On a treadmill with a sprung platform, a runner can choose a firm deck: a rod turns, and a part on each end of it props the platform. This is that part; 60,000 a year.

- Rod: 16 mm thick, with a 4.3 mm cross hole for an M4 screw, 28 mm inward from the flange of the rod's bush. The part runs against that flange, 24 mm across.
- The platform's stop has its flat underside 58.5 mm above the rod's axis when the deck is empty. The part must turn freely under it.
- The rod turns 188° between end stops, from pointing straight down to 8° past the top. The runner's weight should then hold it there.
- In the soft position the stop sinks by up to 12 mm and must touch nothing.
- Load: about 1.5 kN from each footfall.

The shape is a lever with a round nose: radius 12 mm, centred 46 mm from the rod. Its highest point is at 58 mm, 0.5 mm under the empty platform's stop. At 8° past the top it bears 46 x sin 8° = 6.4 mm beyond the axis, so weight pushes it against its end stop. Turned down, only the 18 mm heel faces the platform, far below a stop that has sunk to 46.5 mm.

It is moulded in glass-filled nylon, 22 mm wide, as a shell with 3 mm walls open toward the bush. A rib about 2 mm thick runs from hub to nose. The rib carries most of the load, as the walls pass the hub without touching it and reach it only through the 3 mm floor. Even if the rib, with 2 x 20 mm, took all of the 1.5 kN, it would see about 38 MPa, a third of the 110 MPa or so that this nylon bears when moist. The melt enters at the nose, and its fronts meet at the unloaded heel.

A collar 12 mm long carries the cross hole. Two flats, 22.6 mm apart, seat the screw's head and the nut.

The model, in OpenSCAD:

```openscad
// Cushion cam, lying on its side: z runs inward along the rod from the bush's flange, and the nose points to +y.

$fn = 96;
eps = 0.01;

WALL = 3;  // of the shell
ROD_D = 16;
CAM_R = 58;
CAM_W = 22;
COLLAR = [24.6, 22.6, 12];
CAM_BOLT = 4.3;
CAM_NOSE = 12;
CAM_BACK = 18;
FLANK = [17.5, 4];  // where the round back meets the straight flank
DRAFT = 1;

d = COLLAR[0];
flats = COLLAR[1];
length = COLLAR[2];
bore = ROD_D / 2 + 0.1;
end = CAM_W + length;

nose_y = CAM_R - CAM_NOSE;
back_r = (pow(FLANK[0], 2) + pow(FLANK[1] + CAM_BACK, 2)) / (2 * (FLANK[1] + CAM_BACK));
slope = (FLANK[0] - CAM_NOSE) / (nose_y - FLANK[1]);

// Half the width between the flanks at y, with the outline drawn in by inset
function flank_x(y, inset) =
    FLANK[0] - slope * (y - FLANK[1]) - inset * sqrt(1 + slope * slope);

// The straight flanks, running a little way into the nose and the back
module flanks(inset, top_inset, h) {
    y0 = FLANK[1] - 2;
    y1 = nose_y + 1;
    polyhedron(
        points = [
            for (level = [[inset, 0], [top_inset, h]])
                for (p = [[-1, y0], [1, y0], [1, y1], [-1, y1]])
                    [p[0] * flank_x(p[1], level[0]), p[1], level[1]]
        ],
        faces = [
            [0, 1, 2, 3], [4, 5, 1, 0], [7, 6, 5, 4],
            [5, 6, 2, 1], [6, 7, 3, 2], [7, 4, 0, 3]
        ]
    );
}

// The cam, drawn in by inset at its foot and drafted over its height
module cam(inset, h) {
    top_inset = inset + h * tan(DRAFT);
    translate([0, nose_y, 0])
        cylinder(h = h, r1 = CAM_NOSE - inset, r2 = CAM_NOSE - top_inset);
    translate([0, back_r - CAM_BACK, 0])
        cylinder(h = h, r1 = back_r - inset, r2 = back_r - top_inset);
    flanks(inset, top_inset, h);
}

// An end view [x, z], of which half is the right side, drawn out along y.
module along(half, y0, y1) {
    points = concat(half, [for (i = [len(half) - 1 : -1 : 0]) [-half[i][0], half[i][1]]]);
    translate([0, y1, 0])
        rotate([90, 0, 0])
            linear_extrude(height = y1 - y0)
                polygon(points);
}

// The profile [r, z], revolved about z.
module turned(profile) {
    rotate_extrude()
        polygon(profile);
}

module hub(z0, z1) {
    turned([[ROD_D / 2 + 0.3, z0], [ROD_D / 2 + 3, z0], [ROD_D / 2 + 3.3, z1], [ROD_D / 2 + 0.1, z1]]);
}

// The drafted shell, open at the rim
module shell() {
    difference() {
        cam(0, CAM_W);
        translate([0, 0, -1])
            cam(WALL, CAM_W - WALL + 1);
    }
}

// The collar, with a flat on either side
module collar() {
    intersection() {
        turned([[bore, CAM_W], [d / 2, CAM_W], [d / 2 - 0.2, end], [bore + 0.15, end]]);
        along([[flats / 2, CAM_W], [flats / 2 - 0.12, end]], -d, d);
    }
}

module rod_hole() {
    translate([0, 0, CAM_W - 5])
        cylinder(h = 10, r = bore);
}

module bolt_hole() {
    translate([0, 0, CAM_W + length / 2])
        rotate([0, 90, 0])
            cylinder(h = 2 * d, d = CAM_BOLT, center = true);
}

difference() {
    union() {
        shell();
        hub(0, CAM_W - 1);
        along([[0.9, 1], [1.2, CAM_W - 1]], ROD_D / 2 + 2, CAM_R - 2);
        collar();
    }
    rod_hole();
    bolt_hole();
}
```
